Behind the doors of a two-compartment delivery robot, a panel ties the frame together and carries door stops, latches, cameras and front covers. Measure from centre plane and floor. Two uprights take M4 screws at x ±163.5, z 430, 570, 740 and 870. The compartments' tubs come through it, 305 wide outside with corners of 27.5, at z 405.5 to 630.5 and 695.5 to 880.5. At each tub's floor and ceiling, hinge links swing through between x -155 and -25; the door motors' cranks need x -155 to -119 for up to 60 above z 634 and 884. Plates over the tubs offer M4 threads at x 60, z 647 and 897. Front covers screw on at x ±95, z 671 and 911; door sensors, 8 wide and 8.2 high, reach through at x 144, z 640 and 890. M3 screws hold the latches at x 125, z 649, 661, 899 and 911, and the cameras at x ±10, z 671 and x ±12, z 893; the leads of these and of the front lights go back through grommets for 10 mm holes, at x ±78 and 144, z 663, and at x 78 and 144, z 903. Under the lower door a moulded sill meets the panel, and the stub of its gate needs 8 of width at x 0, up to z 381. A closing door presses with under 10 N. The covers leave 350 of width, from z 367 to 925. Indoor use, 1,500 a year.

This is a flat panel with many openings that must agree with each other, so one laser-cut sheet of 2 mm DC01 does it, with no bends and no tool.

The tub openings have 0.3 of play. Beside them remain strips 16 to 18 wide, which carry the upright screws and leave room for the rubber door stops.

On the hinge side, the slots for links and cranks run into the openings. They cut the middle and top webs free from the left strip, so these webs hang on the right one alone. The screws at x 60 tie them to the plates behind, which steadies the covers, latches and cameras fixed there.

Holes of 4.5 for the M4 screws let the frame settle before tightening. Further 10 mm holes pass the leads, and a small window over each tub lets a sensor see its shut door. White powder coat protects the sheet, since its edges show when a door is open.

The part in CadQuery (millimetres):

```python
"""Bulkhead."""

import cadquery as cq

WAIST_Z = 671
DOOR_X = 168
DOOR_BOTTOM = ((DOOR_X, 392), (130, 389.5), (92, 382))
SILL_GAP = 2
SILL_TOP = DOOR_BOTTOM[-1][1] - SILL_GAP
CLEAR = {3: 3.4, 4: 4.5, 5: 5.5, 6: 6.6}
SHEET = 2
GATE_POCKET = (8, 1)
FLOOR_Z = 363
FLOOR_T = 4
FLOOR_TOP = FLOOR_Z + FLOOR_T


def pair(*spots):
    return [(s * x, *rest) for x, *rest in spots for s in (-1, 1)]


BULKHEAD_Y, BULKHEAD_X, BULKHEAD_Z = -136, 171, (374, 918)
UPRIGHT = (15, 20)
UPRIGHT_X = 156
BULKHEAD_SCREW_Z = (430, 570, 740, 870)
BAY_W = 300
BAY_CORNER = 25
LINER_WALL = 2.5
BAY_Z = ((408, 628), (698, 878))  # floor and ceiling of the lower and the upper compartment
SHELF_Z, CEILING_Z = [z - 11 for z, _ in BAY_Z], [z + 6 for _, z in BAY_Z]
FLANGE_HOLE = 13
RAIL_SCREW_X = 60
CRANK_PIVOT = (-137, -133)
ROCKER_PIVOT = (-34, -126)
END_SWITCH = (25, 8, 8.2)
TONGUE_X = 144
LATCH_AT = (125, -152)
LATCH_RISE = 7
LATCH_SCREWS = (6, 18)
BAR_SCREWS, BROW_SCREWS = pair((95, WAIST_Z)), pair((95, 911))
CAMERA_BRACKET_SCREWS = pair((12, 893))
WAIST_CAMERA_SCREW = 10
BULKHEAD_WAYS = [(-78, WAIST_Z - 8), *((x, z) for x in (78, 144) for z in (WAIST_Z - 8, 903))]


def front():
    return cq.Workplane("XZ", origin=(0, BULKHEAD_Y, 0))


def figure(x0, x1, z0, z1, radius=0):
    """A rectangle as thick as the sheet, with rounded corners."""
    plate = front().moveTo((x0 + x1) / 2, (z0 + z1) / 2).rect(x1 - x0, z1 - z0).extrude(-SHEET)
    return plate.edges("|Y").fillet(radius) if radius else plate


def panel(width, bottom, top, radius, grow=0):
    half = width / 2 + grow
    return figure(-half, half, bottom - grow, top + grow, max(radius + grow, 1))


def bulkhead_screws():
    latches = [(LATCH_AT[0], z + SHEET + LATCH_RISE + up) for z in CEILING_Z for up in LATCH_SCREWS]
    return latches + CAMERA_BRACKET_SCREWS + pair((WAIST_CAMERA_SCREW, WAIST_Z))


x = CRANK_PIVOT[0]
bulkhead = panel(2 * BULKHEAD_X, *BULKHEAD_Z, 3)
bulkhead = bulkhead.cut(panel(GATE_POCKET[0], FLOOR_TOP, SILL_TOP + GATE_POCKET[1], 1))  # clears the sill's gate
for (floor, ceiling), low, high in zip(BAY_Z, SHELF_Z, CEILING_Z):
    bulkhead = bulkhead.cut(panel(BAY_W, floor, ceiling, BAY_CORNER, LINER_WALL + 0.3))
    # Slots for the hinge links
    for z0, z1 in ((low - 5, floor + 20), (ceiling - 20, high + 10)):
        bulkhead = bulkhead.cut(figure(x - 18, ROCKER_PIVOT[0] + 9, z0, z1, 1))
    bulkhead = bulkhead.cut(figure(x - 18, x + 18, high, high + 60))
    tongue = panel(END_SWITCH[1], high + SHEET, high + SHEET + END_SWITCH[2], 0, 0.6)
    bulkhead = bulkhead.cut(tongue.translate((TONGUE_X, 0, 0)))

frame_screws = (
    pair(*((UPRIGHT_X + UPRIGHT[0] / 2, z) for z in BULKHEAD_SCREW_Z))
    + BAR_SCREWS
    + BROW_SCREWS
    + [(RAIL_SCREW_X, z + FLANGE_HOLE) for z in CEILING_Z]
)
for spots, d in ((frame_screws, CLEAR[4]), (bulkhead_screws(), CLEAR[3]), (BULKHEAD_WAYS, 10)):
    bulkhead = bulkhead.cut(front().pushPoints(spots).circle(d / 2).extrude(-SHEET))

result = bulkhead
```
